- A long cover strip of painted 2 mm sheet lies on top of a gantry beam and comes off for service. This part presses it down at each of six screws.
- Datum: the screw's axis, on the strip's upper face.
- Beam: M5 thread through a 6 mm wall, below the strip's clearance hole.
- Strip: its rear edge is 11 mm behind the axis. It runs on far to both sides and to the front.
- Screw: M5 x 16 with a cap head of 8.5 mm, pre-coated with thread lock.
- Moving parts pass 72 mm above the strip, and an air hose 44 mm above it.
- Load: light clamping only; vibration from a carriage at 600 mm/s.
- The paint must survive repeated removal.
- 360 a year.

A screw head alone would press on a narrow ring of paint and chip it each time the strip comes off. This pad spreads the force: at 45 degrees through its 5 mm, the 8.5 mm head reaches a circle of about 18 mm, some seven times the area of the bare ring. The ends of its 44 mm carry little. It is acetal, which is soft enough to spare the paint.

The long side runs along the strip. Across it, 20 mm puts the pad's edge 10 behind the axis, 1 mm short of the strip's own edge, so the pad bears fully. At 5 mm thick, pad and strip take 7 of the screw's 16 mm, and 9 remain to pass right through the 6 mm wall. Acetal creeps under the head and the screw's pull fades, so it is the thread lock that holds against vibration. Its coat is spent once the screw is undone: each time the strip goes back on, it needs six new coated screws.

The outline has 4 mm corners, with one 5.5 mm hole in the middle. The shape is flat, so it is laser-cut from black sheet in one pass. It needs no finish, and a mould would not pay at 360 a year.

The part in build123d (millimetres):

```python
"""Strip clamp."""

import functools
from typing import NamedTuple
from build123d import *

Z = Vector(0, 0, 1)
ORIGIN = (0, 0, 0)
CUT = Mode.SUBTRACT
piece = functools.cache
CLEARANCE = {3: 3.4, 4: 4.5, 5: 5.5, 6: 6.6, 8: 9}


def point(place, at):
    return (place * Pos(*at)).position


def heading(place, way):
    return point(place, way) - place.position


class Screws(NamedTuple):
    """Like screws or dowels. Their points lie on the face where the thread begins; they go in along way."""

    d: int
    length: int
    grip: float
    points: list
    way: Vector
    sunk: float = 0
    kind: str = "Cap screw"
    lock: bool = False  # pre-coated with thread lock

    def moved(self, *places):
        return self._replace(points=[point(place, p) for place in places for p in self.points], way=heading(places[0], self.way))

    def within(self, place):
        return self.moved(place.inverse())

    def back(self, distance):
        return [Vector(p) - self.way * distance for p in self.points]


def grid(xs, ys, zs):
    return [(x, y, z) for x in xs for y in ys for z in zs]


def about(middle, size):
    return middle - size / 2, middle + size / 2


SHEET = 2  # thickness of the cover strip
BEAM_HALF = 75
STRIP_CLAMP = (44, 20, 5)
STRIP_SCREWS = Screws(5, 16, SHEET + STRIP_CLAMP[2], grid((-822, -632, -212, 212, 632, 822), [32], [BEAM_HALF]), -Z, lock=True)


def prism(axis, outline, span, mode=Mode.ADD):
    """An outline extruded along x (points are y, z), y (x, z) or z (x, y). A third number rounds that corner."""
    low, high = sorted(span)
    plane = {"x": Plane.YZ.offset(low), "y": Plane.XZ.offset(-high), "z": Plane.XY.offset(low)}[axis]
    with BuildSketch(plane) as section:
        Polygon(*[p[:2] for p in outline], align=None)
        for u, v, radius in (p for p in outline if len(p) > 2 and p[2]):
            fillet(section.vertices().sort_by_distance((u, v, 0))[0], radius)
    extrude(section.sketch, amount=high - low, dir=plane.z_dir, mode=mode)


def rounded(axis, u, v, span, radius, mode=Mode.ADD):
    """A rectangle with round corners, extruded."""
    prism(axis, [(u[0], v[0], radius), (u[1], v[0], radius), (u[1], v[1], radius), (u[0], v[1], radius)], span, mode)


def rods(d, points, way, length, mode=Mode.ADD):
    with Locations(*[Plane(Vector(p), z_dir=way).location for p in points]):
        Cylinder(d / 2, length, align=(Align.CENTER, Align.CENTER, Align.MIN), mode=mode)


def holes(d, points, way, depth):
    rods(d, points, way, depth, CUT)


@piece
def make_strip_clamp():
    with BuildPart() as clamp:
        rounded("z", about(0, STRIP_CLAMP[0]), about(0, STRIP_CLAMP[1]), (0, STRIP_CLAMP[2]), 4)
        holes(CLEARANCE[STRIP_SCREWS.d], [ORIGIN], Z, STRIP_CLAMP[2])
    return clamp.part


result = make_strip_clamp()
```
